The camera of a small classroom drone looks out through a round hole in the nose. A surround is needed that closes the hole, holds a protective window and centres the lens.

Measured along the camera's axis from the nose's outer face, inward negative:

- Hole: 14.2 mm bore through a wall 1.4 mm thick, with a 15.2 mm counterbore 0.35 mm deep. The hull is moulded, so these sizes scatter.
- Camera barrel: 8.0 mm across, front end at -2.1 mm, lens opening 3.8 mm.
- Window: flat glass, 6.5 mm across and 0.7 thick, fitted from outside after the surround and glued in, with its face below the rim.
- It may stand up to 0.5 mm proud of the nose.
- It goes in by hand pressure from the front and carries no load in flight.
- 3,000 a year.

A two-part mould in ABS makes the whole shape: the core forms the face and the aperture.

The hold comes from six small crush ribs on a 14.0 mm spigot, which reach 0.2 mm past the wall of the 14.2 mm bore. A spigot that grips by itself is too big for hand pressure: at 14.28 mm it would be 0.08 mm wider than the bore, and 0.28 mm if each part is 0.1 mm off, which takes roughly 85 to 300 N before the ribs add their share. At 14.0 mm it enters even the tightest bore, and the ribs still bite by 0.1 mm in the widest. Spigot and ribs have lead-ins at the inner end. A 15 mm rim sits in the counterbore and sets the depth, 0.3 mm proud.

Behind it a socket of 8.1 mm bore runs from -2.0 to -4.2 mm. It takes 2.1 mm of the barrel with 0.05 mm a side, so the lens is centred on the window.

The window lies in a 6.6 mm pocket against a ledge at -1.0 mm, so its outer face is 0.3 mm below the nose and 0.6 below the rim. The 4.6 mm aperture is wider than the lens opening. The face slopes inward from the rim to the lens ring.

The model, in OpenSCAD:

```openscad
// Bezel. Along z, which points out of the nose: rim, sunk cone, lens ring, and behind them a socket for the camera's barrel.

$fn = 96;
eps = 0.01;

// crush ribs: how far they press in, and their radius
CRUSH = 0.2;
CRUSH_R = 0.3;
LEAD_IN = 0.3;
BEZEL_D = 15;
BEZEL_RIM_D = 13;
BEZEL_PROUD = 0.3;
LENS_RING_D = 9;
WINDOW_D = 6.5;
BEZEL_BORE = 14.2;
BEZEL_SPIGOT = 14.0;  // enters even the tightest bore, so that only the ribs grip
BEZEL_SEAT = 0.35;
BEZEL_BACK = 2.0;
BEZEL_L = 4.2;
APERTURE_D = 4.6;
WINDOW_SEAT = 1.0;
BARREL_D = 8;

seat = BEZEL_SPIGOT / 2;
ring = LENS_RING_D / 2;
socket = BARREL_D / 2 + 0.05;

// A body of revolution about z, from corners [radius, z].
module turned(profile) {
    rotate_extrude() polygon(profile);
}

// Partly sunk in its wall; it runs out toward z1, where the mating piece enters.
module crush_rib(z0, z1) {
    turned([
        [0, z0], [CRUSH_R, z0], [CRUSH_R, z1 - sign(z1 - z0) * LEAD_IN],
        [0.1, z1], [0, z1]
    ]);
}

module bezel() {
    turned([
        [BEZEL_D / 2, -BEZEL_SEAT],
        [BEZEL_D / 2, BEZEL_PROUD - 0.2],
        [BEZEL_D / 2 - 0.2, BEZEL_PROUD],
        [BEZEL_RIM_D / 2 + 0.15, BEZEL_PROUD],
        [BEZEL_RIM_D / 2 - 0.3, -0.3],
        [ring + 0.9, -0.55],
        [ring + 0.6, -0.95],
        [ring, -0.95],
        [ring - 0.1, -0.25],
        [ring - 0.5, -0.1],
        [WINDOW_D / 2 + 0.35, -0.1],
        [WINDOW_D / 2 + 0.05, -0.4],
        [WINDOW_D / 2 + 0.05, -WINDOW_SEAT],
        [APERTURE_D / 2, -WINDOW_SEAT],
        [APERTURE_D / 2 - 0.1, -BEZEL_BACK],
        [socket, -BEZEL_BACK],
        [socket, -BEZEL_L + LEAD_IN],
        [socket + LEAD_IN, -BEZEL_L],
        [socket + 1, -BEZEL_L],
        [socket + 1.05, -BEZEL_BACK],
        [seat - LEAD_IN, -BEZEL_BACK],
        [seat, -BEZEL_BACK + LEAD_IN],
        [seat, -BEZEL_SEAT]
    ]);

    // ribs that still grip when bore and spigot scatter
    for (i = [0:5])
        rotate([0, 0, i * 60])
            translate([BEZEL_BORE / 2 + CRUSH - CRUSH_R, 0, 0])
                crush_rib(eps - BEZEL_SEAT, LEAD_IN - BEZEL_BACK);
}

bezel();
```
